An aluminium electronics tray, 356 × 250 mm outside with 1.5 mm walls, hangs in a robot's frame by a flat rim round its top; design that rim. From the tray's centre, four rubber mounts with M6 studs stand at (±190, ±120) mm, and bumps put 75 N on each. A lid closes the top with M4 screws at (±57, ±133), (±168, ±133) and (±187, 0), over sponge tape 9 mm wide and 3 mm thick that must be squeezed to 2 mm. Frame tubes stand at y = ±145, and the tray needs at least 3 mm to sway. Modules go in from above afterwards, within ±166 by ±116 mm. Rain may reach the lid. The yearly need is 100.

One flat ring can hang the tray, stiffen its thin walls and give the seal a level seat. I laser-cut it from 4 mm aluminium 5052, which welds to the tray.

Outside it measures 394 × 282 mm, so 4 mm remain to each frame tube. The 340 × 234 mm window passes the modules and still covers the tray's wall tops all round, where the weld goes. The tape lies just outside the window.

Ten 7.1 mm holes take pressed-in threaded standoffs that rise 2 mm above the rim. The lid lands on them, so the tape is always squeezed to 2 mm, however hard the screws are tightened. All ten lie outside the tape, where a leaking thread does no harm.

The mounts pass through 6.6 mm holes, 12 mm out from the tray's wall. There 75 N bends the rim by 0.9 N m, about 11 MPa over a 30 mm width.

The part in CadQuery (millimetres):

```python
"""Box rim. Welded on the box's walls: it hangs on the rubber mounts and carries the lid's seal."""

import cadquery as cq

CLEAR = {3: 3.4, 4: 4.5, 5: 5.5, 6: 6.6, 8: 9.0}
SEAL_POST_D = 7.1
BOX_RIM = (394, 282, 4)
BOX_WINDOW = (340, 234)
LID_SCREW_X, LID_SCREW_Y = (57, 168, 187), 133
MOUNT_X = 190
MOUNT_Y = 120


def four(x, y):
    return [(x, y), (-x, y), (-x, -y), (x, -y)]


def plate_holes(plate, *patterns):
    """Cuts (diameter, points) patterns out of the plate."""
    for d, points in patterns:
        holes = cq.Workplane("XY").pushPoints(points).circle(d / 2).extrude(BOX_RIM[2])
        plate = plate.cut(holes)
    return plate


LID_SCREWS = four(LID_SCREW_X[0], LID_SCREW_Y) + four(LID_SCREW_X[1], LID_SCREW_Y) + [(s * LID_SCREW_X[2], 0) for s in (-1, 1)]

rim = cq.Workplane("XY").rect(*BOX_RIM[:2]).extrude(BOX_RIM[2]).edges("|Z").fillet(20)
window = cq.Workplane("XY").rect(*BOX_WINDOW).extrude(BOX_RIM[2]).edges("|Z").fillet(6)

result = plate_holes(rim.cut(window), (CLEAR[6], four(MOUNT_X, MOUNT_Y)), (SEAL_POST_D, LID_SCREWS))
```
